A throwing wheel's plastic hub needs a metal core that fits a motor shaft, runs true at 6,000 rpm and passes on up to 0.1 N m. Users change worn wheels, so it must come off the shaft with a small hex key and go back to the same place. All positions are from the wheel's middle, positive toward the motor. The shaft is 5 mm in diameter, ends at -14 mm, and has a flat, 4.5 mm across, from 14.25 to 20.25 mm. The hub's plastic surrounds the core from -11.5 to 14 mm. A loose disc with a 9.3 mm hole, from -14 to -11.5 mm, is to be centred on its end. The motor's carrier begins at 21.5 mm; the heads of two motor screws stand out of it to 19.1 mm, and come within 9.7 mm of the axis. With three wheels in each of 2,000 machines, 6,000 are needed a year.

A screw on the shaft's flat gives the drive and the same angle each time, so the piece is a long sleeve with a collar for that screw. It doesn't fix the place along the shaft: a 4 mm screw can stand 1 mm either way on the 6 mm flat, and 1 mm too far toward the motor the collar rubs on the carrier. The shaft's end and the disc's outer face both belong at -14 mm, so the user pushes the wheel on with a flat bar, 10 mm wide and laid across the disc between its screws, until the bar meets the shaft, and then tightens the screw. Free-cutting brass suits it: it turns quickly, takes a clean thread and can be reamed for the 5 mm shaft.

The sleeve is 9 mm across and starts at -13 mm, so 1.5 mm of it enters the disc and centres it. The length in the plastic is knurled, since a smooth sleeve could turn in the moulding.

The collar runs from 14 to 20.5 mm, 1 mm short of the carrier, and its M4 hole lies over the middle of the flat. Its 17 mm diameter follows from the screw. A 6 mm set screw standing on the flat, 2 mm from the axis, ends at 8 mm, inside the 8.5 mm radius, which clears the motor screws' heads by 1.2 mm. Nothing sticks out at speed, and a 2 mm key frees the wheel. A small chamfer at the collar's end guides the shaft in.

CAD program (build123d, mm):

```python
"""Hub bush."""

import math
from build123d import *

def tan(angle):
    return math.tan(math.radians(angle))


WHEEL_W = 24
HUB_T = 2
BUSH_D, BUSH_COLLAR, BUSH_HIGH, BUSH_END = 9, 17, 6.5, -13
COLLAR_Z = WHEEL_W / 2 + HUB_T
SET_SCREW_Z = COLLAR_Z + BUSH_HIGH / 2
MOTOR_SHAFT = 5
UP = (Align.CENTER, Align.CENTER, Align.MIN)
ADD = Mode.ADD
CUT = Mode.SUBTRACT


def outline(points, radius=0, inset=0):
    """A closed outline through the points, moved in by inset, with round corners."""
    if sum(a[0] * b[1] - a[1] * b[0] for a, b in zip(points, [*points[1:], points[0]])) < 0:
        points = points[::-1]
    with BuildSketch() as sketch:
        Polygon(*points, align=None)
        if inset:
            offset(amount=-inset, kind=Kind.INTERSECTION)
        if radius:
            fillet(sketch.vertices(), radius)
    return sketch.sketch


def turned(points, mode=ADD, at=Location()):
    """Revolves a half section (radius, z), or a sketch of one, about z."""
    sketch = outline(points) if isinstance(points, list) else points
    add(at * revolve(Plane.XZ * sketch, Axis.Z, mode=Mode.PRIVATE), mode=mode)


def pins(places, d, root, tip, draft=0, mode=ADD, at=Location()):
    """Round bosses or holes along z, d across at their tip and wider toward the root by the draft."""
    high = abs(tip - root)
    for x, y in places:
        with Locations(at * Pos(x, y, root) * Rot(0 if tip > root else 180, 0, 0)):
            if draft:
                Cone(d / 2 + high * tan(draft), d / 2, high, align=UP, mode=mode)
            else:
                Cylinder(d / 2, high, align=UP, mode=mode)


def holes(places, d, start, end, draft=0, at=Location()):
    pins(places, d, start, end, draft, CUT, at)


def lead_in(places, d, z, way, size=0.4, at=Location()):
    """Chamfers the mouths at z of holes that run the way 1 (up) or -1 (down)."""
    pins(places, d - 0.2, z, z + way * (size + 0.1), 45, CUT, at)


CENTRE = [(0, 0)]

top, r, collar = COLLAR_Z + BUSH_HIGH, BUSH_D / 2, BUSH_COLLAR / 2
with BuildPart() as bush:
    turned([(0, BUSH_END), (r - 0.4, BUSH_END), (r, BUSH_END + 0.4), (r, COLLAR_Z), (collar, COLLAR_Z), (collar, top), (0, top)])  # knurled under the collar
    holes(CENTRE, MOTOR_SHAFT, BUSH_END, top)
    lead_in(CENTRE, MOTOR_SHAFT, top, -1, 0.3)
    holes(CENTRE, 4, 0, collar, at=Pos(0, 0, SET_SCREW_Z) * Rot(-90, 0, 0))  # M4

result = bush.part
```
